In a furnace whose hot chamber climbs slowly, three cable strands hang in a loop between the frame and the moving carriage. One clamp is needed at each end of the loop.
- The strands are about 9 mm thick: two silicone-covered 25 mm² heater leads at 32 V and 76 A, and a braided signal bundle. They lie side by side, 15 mm apart, against a flat metal face.
- That face has two M4 threads, 27 mm either side of the middle strand. It is flat for at least 35 mm to each side and 14 mm above and below.
- The carriage travels 206 mm between its stops. The strands must not slip under the loop's own weight, about 3 N, nor be cut or crushed, however hard the screws are tightened.
- The clamp goes on after the strands are laid.
- Two per machine at 30 machines a year make 60.

The clamp must grip soft silicone without crushing it, and go on over cables that are already in place. I mill it from acetal, which insulates and has no sharp metal edge. The leads warm it little: 76² × 0.0175 / 25 = 4 W per metre.

It is a block 66 × 20 × 13 mm with three open grooves at 15 mm pitch. Each is 9 mm wide with a round bottom, and 8.8 mm deep. A 9 mm strand is therefore pressed by 0.2 mm when the block meets the metal face. Further tightening loads the block and not the cable. But the strands are only about 9 mm thick, and one under 8.8 mm would lie loose in its groove. So each strand is measured before the clamp goes on, and one thinner than 9 mm is wrapped there with self-fusing silicone tape until it measures 9 to 9.4 mm.

The grooves run over the full 20 mm, which spreads the grip. The moving loop bends the soft silicone over their ends, and square edges there can cut it in time. So the edges at both ends of each groove have a radius of 1 mm, which leaves 18 mm of full grip between them. The grooves leave 4.2 mm of acetal behind each strand and 6 mm between neighbours; at the rounded ends it is 3.2 and 4 mm. Two 4.5 mm holes, 54 mm apart, lie outside the grooves, so the screws pass clear of the cables. Both ends of the loop use the same part.

The part in build123d (millimetres):

```python
"""Cable cleat. Presses the three strands of the growth loop against the face at z = 0.

The strands run along y, which is upright on the machine; z points out of the metal face.
"""

from build123d import *

UP = (0, 0, 1)
RIGHT = (1, 0, 0)
BACK = (0, 1, 0)
SIDES = (-1, 1)
CUT = Mode.SUBTRACT
CLEAR = {3: 3.4, 4: 4.5, 5: 5.5, 6: 6.6, 8: 9}
HEATER_LEAD_D = 9
CLEAT_T = 13
CLEAT_H = 20
CLEAT_PITCH = 15
CLEAT_SCREW_X = 27
CLEAT_EDGE_R = 1  # at the grooves' ends, where the loop bends the strands


def facing(point, way, x_way=None):
    """A place whose z axis points along way."""
    return Plane(point, x_dir=x_way, z_dir=way).location


def rods(diameter, points, way, length, mode=Mode.ADD):
    with Locations([facing(p, way) for p in points]):
        Cylinder(diameter / 2, length, align=(Align.CENTER, Align.CENTER, Align.MIN), mode=mode)


def drill(diameter, points, way, depth):
    rods(diameter, points, way, depth, CUT)


def outline(points):
    """A polygon of (u, v) or (u, v, corner radius)."""
    with BuildSketch() as shape:
        Polygon(*[p[:2] for p in points], align=None)
        for u, v, radius in (p for p in points if len(p) == 3):
            fillet(shape.vertices().sort_by_distance((u, v, 0))[0], radius)
    return shape.sketch


def prism(points, axis, start, end, mode=Mode.ADD):
    """An outline drawn out along "x" (points are y, z), "y" (x, z) or "z" (x, y)."""
    plane, way = {"x": (Plane.YZ, RIGHT), "y": (Plane.XZ, BACK), "z": (Plane.XY, UP)}[axis]
    extrude(Pos(Vector(way) * min(start, end)) * (plane * outline(points)), abs(end - start), dir=way, mode=mode)


def rounded(u0, u1, v0, v1, radius):
    return [(u0, v0, radius), (u1, v0, radius), (u1, v1, radius), (u0, v1, radius)]


def slots(length, width, points, way, along, depth, mode=CUT):
    with BuildSketch(*[Plane(p, x_dir=along, z_dir=way) for p in points]) as shape:
        SlotOverall(length, width)
    extrude(shape.sketch, depth, dir=way, mode=mode)


with BuildPart() as cleat:
    prism(rounded(-CLEAT_SCREW_X - 6, CLEAT_SCREW_X + 6, 0, CLEAT_T, 1), "y", -CLEAT_H / 2, CLEAT_H / 2)
    slots(2 * HEATER_LEAD_D, HEATER_LEAD_D, [(k * CLEAT_PITCH, -CLEAT_H / 2, -0.2) for k in (-1, 0, 1)], BACK, UP, CLEAT_H)
    ends = cleat.edges().group_by(Axis.Y)
    fillet([edge for edge in ends[0] + ends[-1] if 1 < edge.center().Z < CLEAT_T - 1 and abs(edge.center().X) < CLEAT_SCREW_X], CLEAT_EDGE_R)
    drill(CLEAR[4], [(s * CLEAT_SCREW_X, 0, 0) for s in SIDES], UP, CLEAT_T)

result = cleat.part
```
